Pipette tips and tubes need a place off the floor of a PCR cabinet: a shelf on its rear wall, lifted out by hand for wiping.

It hangs on a steel bracket. Datum: the shelf's middle, on the wall's face, at the bracket's top edge. Behind the bracket is a pocket 2 mm deep, 212 mm wide and 34 mm down. Beside the pocket the bracket's top edge is a ledge 3 mm thick, which closes up to the wall. Stops 4 mm high stand 333 mm apart. Just above them, 1.2 mm sheet covers the wall beyond 160 mm from the middle, on the left or the right depending on where the shelf hangs; the shelf must lift past it.

A UV tube overhead must shine straight down to the floor. Its near side is 111 mm from the wall. The load is 20 N, at worst on the front edge. It meets 70% ethanol and UV. Two per cabinet make 1,200 a year.

The shelf should lift out without tools, so it hangs by a tongue in the bracket's pocket. The tongue is 208 mm wide and 30 mm deep. Beside it the rear edge runs on over the bracket and lies on the ledge.

With 20 N on the front edge, the tongue's bend carries 20 x 107 = 2,140 N mm. Its modulus is 208 x 1.2² / 6 = 50 mm³, so it sees 43 MPa, far below the yield of 304. That steel also stands ethanol and UV.

The shelf reaches 107 mm from the wall and so stays out from under the tube. It is 330 mm long, with 1.5 mm of play to each stop. An 8 mm lip along the front keeps tubes from rolling off and stiffens the edge.

It is laser cut and folded twice, lip up and tongue down. Slits beside the tongue let it bend without tearing the sheet. Both rear corners are notched to pass the sheet on the wall, so one piece fits either side.

CAD program (FreeCAD, mm):

```python
"""Shelf. Beside the tongue its rear edge reaches over the bracket and lies on it."""

import FreeCAD as App
import Part
from FreeCAD import Vector

SS = 1.2
FRAME_X = 328
SHELF_X, SHELF_L, SHELF_W, SHELF_LIP, TONGUE_L, TONGUE_H = 168, 330, 107, 8, 208, 30


def bent(points, t, length):
    """Bent sheet, centred along X: one face follows the (y, z) points, and the metal lies to their right."""
    near = [Vector(-length / 2, y, z) for y, z in points]
    sides = [(b - a).cross(Vector(1, 0, 0)).normalize() for a, b in zip(near, near[1:])]
    far = [p + (a + b) * (t / (1 + a.dot(b))) for p, a, b in zip(near, sides[:1] + sides, sides + sides[-1:])]
    sheet = Part.Face(Part.makePolygon(far + near[::-1] + far[:1])).extrude(Vector(length, 0, 0))
    for k in range(1, len(points) - 1):
        outside, inside = (near[k], far[k]) if sides[k - 1].cross(sides[k]).x < 0 else (far[k], near[k])
        for corner, radius in ((outside, 2 * t), (inside, t)):
            middle = corner + Vector(length / 2, 0, 0)
            sheet = sheet.makeFillet(radius, [e for e in sheet.Edges if (e.CenterOfMass - middle).Length < 1e-3])
    return sheet


shelf = bent([(SS - SHELF_W, SHELF_LIP), (SS - SHELF_W, SS), (0, SS)], SS, SHELF_L)

# bend reliefs
relief_l = TONGUE_L + 4
shelf = shelf.cut(Part.makeBox(relief_l, 6 * SS, 4 * SS, Vector(-relief_l / 2, -3 * SS, -2 * SS)))

# notches in the rear corners, which clear the sheet on the wall
notch_l = 2 * (SHELF_X + SHELF_L / 2 - FRAME_X + 2)
for x in (-SHELF_L / 2, SHELF_L / 2):
    shelf = shelf.cut(Part.makeBox(notch_l, 3 * SS, 4 * SS, Vector(x - notch_l / 2, -1.5 * SS, -2 * SS)))

tongue = bent([(-SHELF_W / 2, SS), (0, SS), (0, -TONGUE_H)], SS, TONGUE_L)
shelf = shelf.fuse(tongue).removeSplitter()

# corners of the tongue's lower edge and of the lip's upper edge
corners = [
    e for e in shelf.Edges
    if abs(e.Length - SS) < 1e-3
    and min(abs(e.CenterOfMass.z + TONGUE_H), abs(e.CenterOfMass.z - SHELF_LIP)) < 1e-3
]
shelf = shelf.makeFillet(3, corners)

result = shelf
Part.show(result)
```
